The brush roller of a robot vacuum is driven by a small DC motor through two gear stages. This is the gear on the motor's shaft.

Measured from the motor's mounting face:
- Shaft: 2.3 mm, knurled, ends at 10.5 mm.
- Mating wheel: acetal, module 0.6, 20° involute, 50 teeth, profile shift -0.3, face from 6.3 to 9.8 mm, axis 22.2 mm from the shaft.
- Gearcase lid: inner face at 10.3 mm, with a recess 3.5 mm across and 0.8 mm deep for the shaft's end.

At the roller the drive gives 0.045 N m running and 0.25 N m in a jam; the total reduction is 6.4:1. The gear turns at about 8,300 rpm, in grease, inside a closed gearcase. The gear must stay on its shaft without a key or screw. We need 200,000 a year.

The centre distance fixes the tooth count: 2 × 22.2 / 0.6 - 50 = 24. The wheel has a shift of -0.3, so this gear gets +0.3, and the pair meshes at its standard distance. Each gear's teeth are thinned for half of the 0.1 mm backlash.

In a jam the shaft carries 0.25 / 6.4 = 0.039 N m, which is 5.4 N at the 7.2 mm pitch radius. Over a 3.5 mm face that is a light load for nylon, and PA6 runs well on the acetal wheel. Injection moulding gives finished teeth.

The width equals the wheel's, 3.5 mm, and leaves 0.5 mm to the lid. The bore is 2.24 mm, 0.06 mm under the shaft, and the knurl bites into it. Its last 2.8 mm are straight for full grip, behind a small lead-in chamfer that starts it square.

The model, in FreeCAD:

```python
"""Roller pinion. z = 0 is its end toward the motor, 6.3 mm from the motor's mounting face."""

import FreeCAD as App
import Part
from FreeCAD import Vector
from math import acos, cos, degrees, pi, radians, sin, tan


def around(radius, angle):
    return Vector(radius * cos(radians(angle)), radius * sin(radians(angle)), 0)


DRAFT = 0.6
LEAD_IN = 0.3
LAND = 2.8
COARSE = (0.6, 13, 50, 3.5)
SHIFT = 0.3
BACKLASH = 0.1
ROLLER_PINION = 24
MOTOR_385 = (27.7, 37.8, 2.3, 10.5, 10, 2.5, 8)


def bore(diameter, height):
    """A hole with a lead-in chamfer and draft, down to a straight land of that diameter at the end."""
    r, taper = diameter / 2, height - LEAD_IN - LAND
    wide = r + taper * tan(radians(DRAFT))
    lead_in = Part.makeCone(wide + LEAD_IN, wide, LEAD_IN)
    drafted = Part.makeCone(wide, r, taper, Vector(0, 0, LEAD_IN))
    land = Part.makeCylinder(r, LAND, Vector(0, 0, height - LAND))
    return lead_in.multiFuse([drafted, land])


def teeth(module, count, shift):
    """An involute gear of 20 degrees, with a tooth on +x."""
    pitch, pressure = module * count / 2, radians(20)
    base, tip, root = pitch * cos(pressure), pitch + module * (1 + shift), pitch - module * (1.25 - shift)
    thickness = module * (pi / 2 + 2 * shift * tan(pressure)) - BACKLASH / 2
    low = max(base, root)
    flank = [(r, degrees(thickness / 2 / pitch + tan(pressure) - pressure - tan(acos(base / r)) + acos(base / r)))
             for r in (low, (low + tip) / 2, tip)]
    edges, step = [], 360 / count
    for k in range(count):
        middle = step * k
        rise, fall = ([around(r, middle + side * half) for r, half in flank] for side in (-1, 1))
        start, end = middle + flank[0][1], middle + step - flank[0][1]
        gap = [around(root, start), around(root, end)]
        if low > root:
            gap = [fall[0], *gap, around(low, end)]
        edges += [Part.Arc(*rise).toShape(), Part.makeLine(rise[2], fall[2]), Part.Arc(*fall[::-1]).toShape()]
        edges += [Part.makeLine(p, q) for p, q in zip(gap, gap[1:])]
    return Part.Face(Part.Wire(edges))


module = COARSE[0]
count = ROLLER_PINION
width = COARSE[3]
shaft = MOTOR_385[2]

gear = teeth(module, count, SHIFT).extrude(Vector(0, 0, width))
gear = gear.cut(bore(shaft - 0.06, width))

result = gear
Part.show(result)
```
